Twenty fingertips a year are wanted for a cord-driven prosthetic hand. Datum: the end joint's pin, x to the tip, y to the palm, z across, in mm.

The joint is a 2 mm pin in a fork with a 10 gap, whose lobes reach x 10 at the back and stop the straight finger. A return spring, 7.5 across in 0.4 wire, sits on the pin at the −z side. Two strands of 0.6 braided cord arrive at z 0, one on each side of the pin, and end here. They pull up to 96 N and would cut into plastic. Both are knotted on a hollow M4 screw with a 5.5 head, in a 6 long melt-in insert; the screw must be reachable from the back of the finger.

A soft pad, 13 x 9 x 1.5, is glued on for pinching and takes 10 N. The finger should end between x 25 and 28.

The cord decides the inside. Each strand pulls up to 96 N, so it should touch only metal. Two 3 mm pins pressed into the print do that: both strands pass under the one at x 3.9, then over the one at x 10.7, which turns them towards the back and into the screw at x 12.5. The first pin is only 6 mm long and set off centre, so that it clears the spring. An eye above the second pin helps threading.

ABS, printed and then reamed, suits 20 a year with a curved channel inside. The channel is 1.6 mm wide.

The joint end is a 9.4 mm tongue with a 2.2 mm running hole, a groove for the spring and scoops for the fork's lobes. From 16.4 mm wide there, the body tapers to 3.6 mm at x 26. On the palm side a flat at 21° takes the pad, so that it faces the thumb when the finger is bent.

The model, in build123d:

```python
"""Tip segment."""

import math
from collections import namedtuple
from build123d import *

HINGE_RANGE = 90  # what each hinge can do when the others are held by what the hand grips
TIP = 26
PIN = 3
PRESS = 0.05
RUN = 0.2
LEAD_IN = 0.4
PRESS_HOLE = PIN - PRESS
TONGUE_BACK = 6.9
TONGUE_W = 9.4
CHEEK_R = 7
SHOULDER = 7.35
LAND_FROM = (6.9, -0.3)
LAND_SLOPE = 20
LAND_GAP = 0.05
LOBE_NOSE_R = 1.5
Hinge = namedtuple("Hinge", "pin tongue lobe arm keeper wire coil preload")
END_JOINT = Hinge(2, 6.3, 10, 1.3, (3.9, 0), 0.4, 7.5, 15)
COIL_TURNS = 3
COIL_GAP = 0.02
COIL_PLAY = 0.5
SHORT_LEG = 6.5
LEG_Z = -4.55
TENDON, CHANNEL, KEEPER_L = 0.6, 1.6, 8
OVER_PIN = (PIN + TENDON) / 2
TURN_PIN_Y = 2.3
TIP_FLOOR = -2.9
ADJUSTER_L = 6
ADJUSTER_HEAD = (5.5, 2)
ADJUSTER_SEAT = -6.8
EYE_FLOOR_D = 2.4
KNOT_X = 12.5
TIP_ROWS = [(SHOULDER, -7, 7.1, 16.4, 5.8), (12, -7, 7.1, 16.2, 6), (18, -6.4, 6.5, 14.8, 5.8), (22.5, -5.2, 4.9, 11.8, 4.6),
            (25, -3.6, 2.8, 7.6, 2.9), (TIP, -2, 0.9, 3.6, 1.3)]
TIP_FACET = ((18.3, 4.2), 21)
PLAY = 0.3
M4_INSERT = 5
SMALL_CHAMFER = 0.3
Y = Vector(0, 1, 0)
Z = Vector(0, 0, 1)
CUT = Mode.SUBTRACT


def sin(angle):
    return math.sin(math.radians(angle))


def cos(angle):
    return math.cos(math.radians(angle))


def outline(corners):
    """A flat face through corners (u, v, radius)."""
    spots, bends = [Vector(u, v) for u, v, _ in corners], []
    for before, here, after, (_, _, r) in zip(spots[-1:] + spots, spots, spots[1:] + spots, corners):
        a, b = (before - here).normalized(), (after - here).normalized()
        half = math.acos(a.dot(b)) / 2
        bends.append((here + a * r / math.tan(half), here + (a + b).normalized() * (r / math.sin(half) - r), here + b * r / math.tan(half), r))
    edges = []
    for (start, middle, end, r), following in zip(bends, bends[1:] + bends):
        if r:
            edges.append(Edge.make_three_point_arc(start, middle, end))
        edges.append(Edge.make_line(end, following[0]))
    return Face(Wire(edges))


def oblong(us, vs, r=0.0):
    (u0, u1), (v0, v1) = sorted(us), sorted(vs)
    return outline([(u0, v0, r), (u1, v0, r), (u1, v1, r), (u0, v1, r)])


def both(size):
    return -size / 2, size / 2


def slab(xs, ys, zs, r=0.0, mode=Mode.ADD):
    """A rectangular pad or pocket, its corners rounded about z."""
    extrude(Plane.XY.offset(zs[0]) * oblong(xs, ys, r), zs[1] - zs[0], dir=Z, mode=mode)


def blade(face, zs, mode=Mode.ADD):
    """A pad or pocket with this outline, between two heights."""
    extrude(Pos(0, 0, min(zs)) * face, max(zs) - min(zs), dir=Z, mode=mode)


def boss(at, way, d, length, mode=Mode.ADD):
    with Locations(Plane(at, z_dir=way)):
        Cylinder(d / 2, length, align=(Align.CENTER, Align.CENTER, Align.MIN), mode=mode)


def bore(at, way, d, depth, lead=0.0):
    """A hole from a point along a direction, with a lead-in chamfer if asked."""
    boss(at, way, d, depth, CUT)
    if lead:
        with Locations(Plane(at, z_dir=way)):
            Cone(d / 2 + lead, d / 2, lead, align=(Align.CENTER, Align.CENTER, Align.MIN), mode=CUT)


def segment_sections(rows):
    return [Plane.YZ.offset(x) * oblong((back, front), both(width), r) for x, back, front, width, r in rows]


def coil_rise(hinge, angle):
    """How far a return spring's short leg lies above its long one when the hinge is bent so far."""
    return (hinge.wire + COIL_GAP) * (COIL_TURNS + angle / 360)


def tongue(hinge):
    """The inner half of a hinge at the origin."""
    r, side, floor = hinge.tongue, -TONGUE_W / 2, LEG_Z + coil_rise(hinge, HINGE_RANGE) + hinge.wire / 2 + 0.1
    with BuildPart() as seat:  # of the return spring: a groove round a hub, a slot for the short leg, and room for the long one to swing
        boss((0, 0, side), Z, hinge.coil + 2 * COIL_PLAY, floor - side)
        slab((0, SHORT_LEG + PLAY), (-hinge.coil / 2, -hinge.coil / 2 + hinge.wire + COIL_PLAY), (side, floor))
        slab((-CHEEK_R, -1), (-hinge.coil / 2 - PLAY, CHEEK_R), (side, LEG_Z + hinge.wire / 2 + PLAY))
        bore((0, 0, side), Z, hinge.coil - 2 * (hinge.wire + COIL_PLAY), TONGUE_W)
    with BuildPart() as half:
        extrude(outline([(-r, -TONGUE_BACK, r - 0.1), (SHOULDER, -TONGUE_BACK, 0), (SHOULDER, r, 0), (-r, r, r - 0.1)]), TONGUE_W / 2, both=True)
        chamfer([edge for edge in half.edges().filter_by(Plane.XY) if edge.center().X < SHOULDER - 0.1], 0.7)
        add(seat.part, mode=CUT)
        bore((0, 0, TONGUE_W / 2), -Z, hinge.pin + RUN, TONGUE_W, LEAD_IN)
    return half.part


def land(x):
    return LAND_FROM[1] - (x - LAND_FROM[0]) * sin(LAND_SLOPE) / cos(LAND_SLOPE)


def scoops(hinge):
    """The rooms beside a tongue in which the fork's lobes nest."""
    end = hinge.lobe + PLAY
    scoop = outline([(CHEEK_R, land(CHEEK_R) + LAND_GAP, 0), (CHEEK_R, -12, 0), (end, -12, 0), (end, land(end) + LAND_GAP, LOBE_NOSE_R)])
    for side in (-1, 1):
        blade(scoop, (side * TONGUE_W / 2, side * 12), CUT)


def facet_plane(facet):
    (x, y), slope = facet
    return Plane((x, y, 0), x_dir=(cos(slope), -sin(slope), 0), z_dir=(sin(slope), cos(slope), 0))


def turn_pin_at(knot_x):
    return knot_x - OVER_PIN, TURN_PIN_Y


rows = TIP_ROWS
facet = TIP_FACET
hinge = END_JOINT
knot_x = KNOT_X

(nose_x, nose_y), (turn_x, turn_y), seat = hinge.keeper, turn_pin_at(knot_x), (knot_x, ADJUSTER_SEAT, 0)
roof, end = turn_y + OVER_PIN + CHANNEL / 2, knot_x + CHANNEL / 2
with BuildPart() as segment:
    loft(segment_sections(rows))
    extrude(facet_plane(facet) * oblong((-11, 16), both(24)), 8, mode=CUT)
    scoops(hinge)
    add(tongue(hinge))
    # both strands pass under one steel pin and over another, and so bear nowhere on the plastic
    way = [(-8, TIP_FLOOR, 0), (nose_x + 1, TIP_FLOOR, 2), (turn_x, turn_y - 1, 0), (end, turn_y - 1, 0), (end, roof, 2), (turn_x - 1.5, roof, 2),
           (nose_x, nose_y, 0), (nose_x, 8, 0), (-8, 8, 0)]
    blade(outline(way), both(CHANNEL), CUT)
    bore((nose_x, nose_y, TONGUE_W / 2), -Z, PRESS_HOLE, TONGUE_W, SMALL_CHAMFER)
    bore((turn_x, turn_y, KEEPER_L / 2 + 1), -Z, PRESS_HOLE, 15)
    bore((turn_x, turn_y, 0), Y, EYE_FLOOR_D, 8)  # threading eye
    bore(seat, -Y, ADJUSTER_HEAD[0] + 0.5, 1)
    bore(seat, Y, M4_INSERT, ADJUSTER_L + 0.6)
    bore(seat, Y, EYE_FLOOR_D, turn_y - ADJUSTER_SEAT)

result = segment.part
```
